- Foot of a 12 kg robot arm: joins its first, vertical joint to a pedestal and lets the supply cable in. 500 a year.
- Heights count from the pedestal face.
- Pedestal: four M10 bolts with Ø20 washers on a 180 mm circle at 45°; two 8 mm dowels on a 174 mm circle at 0° and 180°. Stay within a 210 mm square.
- Joint above: its shoulder sits at 90.5. Its Ø141 spigot reaches 15 down; the last 4.6 is a Ø140 nose with an O-ring. It has 32 radial M4 threads 6 below the shoulder, and a 3 mm key pin opposite the cable inlet.
- Round the collar: a rubber band, 1.5 thick and 10.5 high, is stretched over the screws and lies flush with the Ø153 body below it.
- Inlet at 270°: connector flange 28 × 42, opening Ø22, two M3 screws 30 apart, one above the other.
- Underneath: a Ø160 closing plate, 1.5 thick, four M3 screws on a 153 circle, foam seal inside them.
- Tilting load 290 N m lasting, 460 N m at peaks; twist up to 459 N m. IP54.

The part is a hollow flare from a squarish foot to a round collar, so I cast it in A356 in a metal die and machine only the interfaces. The bore has 1.5° of draft and widens toward the foot.

The foot is 190.4 mm across and 12 mm thick. At peak, one bolt sees about 460/0.18 = 2.6 kN. Spot faces 1 mm deep leave 11 mm under each washer. The corner recesses start 52.1 mm from the centrelines, because the Ø22 spot faces reach in to 52.6 mm.

The collar is bored in steps, Ø141 then Ø140 over a 30° cone, so the O-ring enters without being cut. Its 32 holes are countersunk.

The closing plate lies in a 3.5 mm recess. Its screws sit 15° off the corners, where the body's wall stands over their blind holes. A flat boss centred at 37 mm carries the connector's flange clear of the foot.

CAD program (CadQuery, mm):

```python
"""Base."""

import math
import cadquery as cq

SHOULDER_HEIGHT = 176.5
RUNNING_GAP = 0.5
BAND_THICKNESS = 1.5
LEAD_IN = 0.5
STOCK = 1  # left on cast faces that are machined
PIN = 3
PIN_DROP = 2.5
SEAL_NOSE = 4.6
SEAL_STEP = 0.5
SEAL_CONE = 30
PITCH = {3: 0.5}
TAP_DRILL = {3: 2.5}
CLEARANCE = {10: 11}
FINE_CLEARANCE = {4: 4.3}
SMALL_HEAD, SINK = {4: 7}, 0.05  # small-head countersunk screws, and how far they lie under the collar's face
DRILL_POINT = 118

# the shoulder joint, whose spigot the base takes
SHOULDER_RADIUS, SHOULDER_FACE, SHOULDER_BAND = 76.5, -85.5, 10.5
SPIGOT, SPIGOT_LENGTH = 70.5, 15
COLLAR_SCREW, COLLAR_SCREW_COUNT = 4, 32
COLLAR = SHOULDER_RADIUS - BAND_THICKNESS
SCREW_DROP = 1.5 * COLLAR_SCREW

BASE_TOP = SHOULDER_HEIGHT + SHOULDER_FACE - RUNNING_GAP
FOOT_HEIGHT = 12
# height, half width, squareness
BASE_ROWS = ((FOOT_HEIGHT, 94.5, 3.5), (24, 86.7, 2.9), (39, 81.2, 2.4), (58, 78, 2.1), (BASE_TOP - SHOULDER_BAND, SHOULDER_RADIUS, 2))
FOOT_HALF_WIDTH = 95
RECESS_WALL, RECESS_CORNER, BASE_DRAFT = 52.1, 9, 1.5
RECESS_SIZE = 100
BASE_BORE = SPIGOT - STOCK - 1
FOOT_BOLT, FOOT_BOLT_CIRCLE = 10, 90
SPOT_FACE, SPOT_FACE_DEPTH = 22, 1  # for ISO 7089 washers
FOOT_DOWEL, FOOT_DOWEL_RADIUS, FOOT_DOWEL_DEPTH = 8, 87, 8
COVER_RADIUS = 80
COVER_RECESS = 3.5
COVER_SCREW, COVER_SCREW_CIRCLE = 3, 76.5
COVER_REBATE = 73.7
COVER_FOAM_ROOM = 0.7
BOSS_FACE = 92.5
BOSS_ROWS = ((66, 84, 78), (81, 53, 66), (97, 44, 61))  # out from the axis, width, top
INLET_HEIGHT, INLET_BORE, INLET_SCREW_PITCH = 37, 22, 30  # heavy-duty size 3A bulkhead housing
INLET_THREAD = 7.5


def turned(profile):
    """A half section (r, z), revolved about the z axis."""
    return cq.Workplane("XZ").polyline(profile).close().revolve(360, (0, 0), (0, 1))


def rod(radius, z0, z1):
    return cq.Workplane("XY", origin=(0, 0, z0)).circle(radius).extrude(z1 - z0)


def point_length(d):
    return d / 2 / math.tan(math.radians(DRILL_POINT / 2))


def drill_depth(size, thread):
    return thread + 3 * PITCH[size]


def blind_hole(d, depth):
    return turned([(0, 1), (d / 2, 1), (d / 2, -depth), (0, -depth - point_length(d))])


def tapped_hole(size, thread):
    core, depth = TAP_DRILL[size], drill_depth(size, thread)
    return turned([(0, 1), (size / 2, 1), (size / 2, -thread), (core / 2, -thread), (core / 2, -depth), (0, -depth - point_length(core))])


def sunk_hole(d, across, depth):
    """A hole through a curved wall, with a 90 degree countersink."""
    return turned([(0, 0.05), (across / 2 + 0.05, 0.05), (d / 2, (d - across) / 2), (d / 2, -depth), (0, -depth)])


def upside_down(tool):
    return tool.rotate((0, 0, 0), (1, 0, 0), 180)


def cut_around(body, tool, radius, start, count, z):
    shape = tool.val()
    return (
        body.copyWorkplane(cq.Workplane("XY", origin=(0, 0, z)))
        .polarArray(radius, start, 360, count)
        .cutEach(lambda loc: shape.moved(loc), True)
    )


OUTLINE_ANGLES = range(135, 495, 15)


def squircle(half_width, squareness, angle):
    a = math.radians(angle)
    return half_width / (abs(math.cos(a)) ** squareness + abs(math.sin(a)) ** squareness) ** (1 / squareness)


def outline(z, half_width, squareness):
    points = []
    for angle in OUTLINE_ANGLES:
        r, a = squircle(half_width, squareness, angle), math.radians(angle)
        points.append((r * math.cos(a), r * math.sin(a)))
    return (
        cq.Workplane("XY", origin=(0, 0, z))
        .spline(points, periodic=True, parameters=list(range(len(points) + 1)), makeWire=True)
        .val()
    )


def mouth_cutter():
    """From the bore's mouth to its floor: the spigot's seat, the O-ring's lead-in, and the bore in which it seals."""
    land, cone = SPIGOT_LENGTH - SEAL_NOSE, SEAL_STEP / math.tan(math.radians(SEAL_CONE))
    seal_bore, bore_depth = SPIGOT - SEAL_STEP, SPIGOT_LENGTH + 1
    return turned([
        (0, 1), (SPIGOT + LEAD_IN + 1, 1), (SPIGOT, -LEAD_IN), (SPIGOT, -land),
        (seal_bore, -land - cone), (seal_bore, -bore_depth), (0, -bore_depth),
    ])


NOTCH_WIDTH, NOTCH_DEPTH = PIN + 0.05, PIN_DROP + PIN / 2 + 0.5
COVER_THREAD = 6


def boss_outline(out, width, top):
    return (
        cq.Workplane("XZ", origin=(0, -out, 0))
        .moveTo(-width / 2, top - width / 2)
        .threePointArc((0, top), (width / 2, top - width / 2))
        .lineTo(width / 2 + 2, FOOT_HEIGHT - 2)
        .lineTo(-width / 2 - 2, FOOT_HEIGHT - 2)
        .close()
        .val()
    )


def bolt_recesses():
    spacing = 2 * RECESS_WALL + RECESS_SIZE
    recess = cq.Sketch().rect(RECESS_SIZE, RECESS_SIZE).vertices().fillet(RECESS_CORNER)
    return (
        cq.Workplane("XY", origin=(0, 0, FOOT_HEIGHT))
        .rarray(spacing, spacing, 2, 2)
        .placeSketch(recess)
        .extrude(BASE_TOP, taper=-BASE_DRAFT)
    )


LEAN = math.tan(math.radians(BASE_DRAFT))


def base_skin():
    """The flared body as cast, with its four bolt recesses and the inlet's boss."""
    flare = cq.Workplane(obj=cq.Solid.makeLoft([outline(*row) for row in BASE_ROWS]))
    squareness = BASE_ROWS[0][2]
    foot = cq.Workplane(obj=cq.Solid.makeLoft(
        [outline(0, FOOT_HALF_WIDTH + 0.2, squareness), outline(FOOT_HEIGHT, FOOT_HALF_WIDTH - 0.3, squareness)], True
    ))
    # the boss ends at the foot's drafted front
    behind_front = (
        cq.Workplane(cq.Plane((0, -FOOT_HALF_WIDTH + 0.5, FOOT_HEIGHT), (1, 0, 0), (0, 1, -LEAN)))
        .rect(400, 400)
        .extrude(200)
    )
    boss = cq.Workplane(obj=cq.Solid.makeLoft([boss_outline(*row) for row in BOSS_ROWS])).intersect(behind_front)
    return flare.cut(bolt_recesses()).union(foot).union(boss)


def base_room(past=5):
    return turned([(0, -past), (BASE_BORE + (BASE_TOP + past) * LEAN, -past), (BASE_BORE - past * LEAN, BASE_TOP + past), (0, BASE_TOP + past)])


def make_base():
    base = (
        base_skin()
        .union(rod(COLLAR, BASE_TOP - SHOULDER_BAND, BASE_TOP))
        .cut(base_room())
        .cut(rod(COVER_RADIUS + 0.5, -1, COVER_RECESS))
        .cut(rod(COVER_REBATE, -1, COVER_RECESS + COVER_FOAM_ROOM))
    )

    # the collar: spigot bore, pin notch and countersunk screws
    notch = (
        cq.Workplane("XY")
        .box(NOTCH_WIDTH, 10, 10, centered=(True, False, False))
        .translate((0, SPIGOT - 2, BASE_TOP - NOTCH_DEPTH))
    )
    base = base.cut(mouth_cutter().translate((0, 0, BASE_TOP))).cut(notch)
    countersink = SMALL_HEAD[COLLAR_SCREW] + 2 * SINK
    screw_hole = sunk_hole(FINE_CLEARANCE[COLLAR_SCREW], countersink, COLLAR - SPIGOT + 1).rotate((0, 0, 0), (0, 1, 0), 90)
    base = cut_around(base, screw_hole, COLLAR, 180 / COLLAR_SCREW_COUNT, COLLAR_SCREW_COUNT, BASE_TOP - SCREW_DROP)

    # the foot: bolts, dowels and cover screws
    base = (
        base.copyWorkplane(cq.Workplane("XY", origin=(0, 0, FOOT_HEIGHT)))
        .polarArray(FOOT_BOLT_CIRCLE, 45, 360, 4)
        .cboreHole(CLEARANCE[FOOT_BOLT], SPOT_FACE, SPOT_FACE_DEPTH)
    )
    base = cut_around(base, upside_down(blind_hole(FOOT_DOWEL, FOOT_DOWEL_DEPTH)), FOOT_DOWEL_RADIUS, 0, 2, 0)
    base = cut_around(base, upside_down(tapped_hole(COVER_SCREW, COVER_THREAD)), COVER_SCREW_CIRCLE, 45 + 15, 4, COVER_RECESS)

    # the inlet's face, bore and screws
    base = base.cut(
        cq.Workplane("XY")
        .box(200, 10, 80, centered=(True, False, False))
        .translate((0, -BOSS_FACE - 10, FOOT_HEIGHT + 0.5))
    )
    inlet = cq.Workplane("XZ", origin=(0, -BOSS_FACE, INLET_HEIGHT))
    inlet_screw = tapped_hole(3, INLET_THREAD).rotate((0, 0, 0), (1, 0, 0), 90).val()
    base = base.copyWorkplane(inlet).hole(INLET_BORE, BOSS_FACE - BASE_BORE + 4)
    for way in (-1, 1):
        place = cq.Vector(0, -BOSS_FACE, INLET_HEIGHT + way * INLET_SCREW_PITCH / 2)
        base = base.cut(cq.Workplane(obj=inlet_screw.translate(place)))
    return base


result = make_base()
```
